Fixed core of a small brushless motor that lifts a quadcopter; 400,000 a year. Origin on the motor's axis in the plastic floor it stands on, z up, mm.

- Two flanged ball bearings, 5 outside and 2.5 wide, flanges 6.2 x 0.6. The lower flange hangs under the floor plane; the upper one's top must be at z 7.7.
- The stator has a 6.43 bore and is bonded on, with its underside at z 3.6. Its windings hang down to z 2.55.
- Three M1.6 screws come up through the floor on a 10.5 circle, at 0°, 120° and 240°, and reach z 2.2.
- The three phase wires go down through the floor at 180°, between 4.4 and 7.6 from the axis.
- Thrust is 1.8 N upward, torque 18 N mm, at up to 12,400 rpm.
- Keep it light, and keep the two bearings in line.

Bearing alignment decides the process. One bore of 4.99 mm runs right through and takes both bearings, so it is turned and reamed in one chucking. Aluminium 6061-T6 takes the small threads and carries heat away from the stator.

The tube is 7.1 mm high, so the upper bearing's 0.6 mm flange ends at 7.7 mm. Thrust pulls the lower bearing's flange against the base's foot, and no glue carries it. The tube is 6.4 mm outside for the stator, which rests on a 7.4 mm collar at z 3.6.

The flange is 13.6 mm across and 2.3 mm thick. That gives the screws 2.2 mm of thread and leaves 0.25 mm under the windings. Torque loads each screw with only 18 / (3 x 5.25) = 1.1 N, so metal between the screws can go. Three milled scallops lighten the flange there, and the one at 180° passes the wires.

The part in build123d (millimetres):

```python
"""Motor base. Flange and bearing tube; one reamed bore takes both flanged bearings."""

import math
from build123d import *

BASE_DIAMETER, BASE_FLANGE, BASE_COLLAR, BASE_TUBE, BASE_TOP = 13.6, 2.3, (7.4, 3.6), 6.4, 7.1
MOTOR_SCREW = 1.6
MOTOR_BOLT_RADIUS = 5.25
SCALLOP, SCALLOP_RADIUS = 12, 9.8  # three lighten the flange, and one of them passes the phases
BEARING_OUTER = 5
BEARING_SEAT = BEARING_OUTER - 0.01


def polar(radius, degrees):
    return radius * math.cos(math.radians(degrees)), radius * math.sin(math.radians(degrees))


MOTOR_BOLTS = [polar(MOTOR_BOLT_RADIUS, angle) for angle in (0, 120, 240)]
EDGE_BREAK, LEAD_IN = 0.2, 0.15


def turned(*profile):
    """A body of revolution about z, from its (radius, z) profile."""
    with BuildPart() as part:
        with BuildSketch(Plane.XZ):
            Polygon(*profile, align=None)
        revolve(axis=Axis.Z)
    return part.part


def base_profile():
    """The motor base's outside, from the tube's end down to the flange's foot."""
    tube_r, collar_r, flange_r, c = BASE_TUBE / 2, BASE_COLLAR[0] / 2, BASE_DIAMETER / 2, EDGE_BREAK
    return [(tube_r - c, BASE_TOP), (tube_r, BASE_TOP - c), (tube_r, BASE_COLLAR[1]), (collar_r, BASE_COLLAR[1]), (collar_r, BASE_FLANGE), (flange_r - c, BASE_FLANGE), (flange_r, BASE_FLANGE - c), (flange_r, 0)]


with BuildPart() as base:
    bore = BEARING_SEAT / 2
    add(turned((bore + LEAD_IN, 0), (bore, LEAD_IN), (bore, BASE_TOP - LEAD_IN), (bore + LEAD_IN, BASE_TOP), *base_profile()))
    with BuildSketch():
        with Locations(*MOTOR_BOLTS):
            Circle(MOTOR_SCREW / 2)
        with PolarLocations(SCALLOP_RADIUS, len(MOTOR_BOLTS), start_angle=180):
            Circle(SCALLOP / 2)
    extrude(amount=BASE_FLANGE, mode=Mode.SUBTRACT)

result = base.part
```
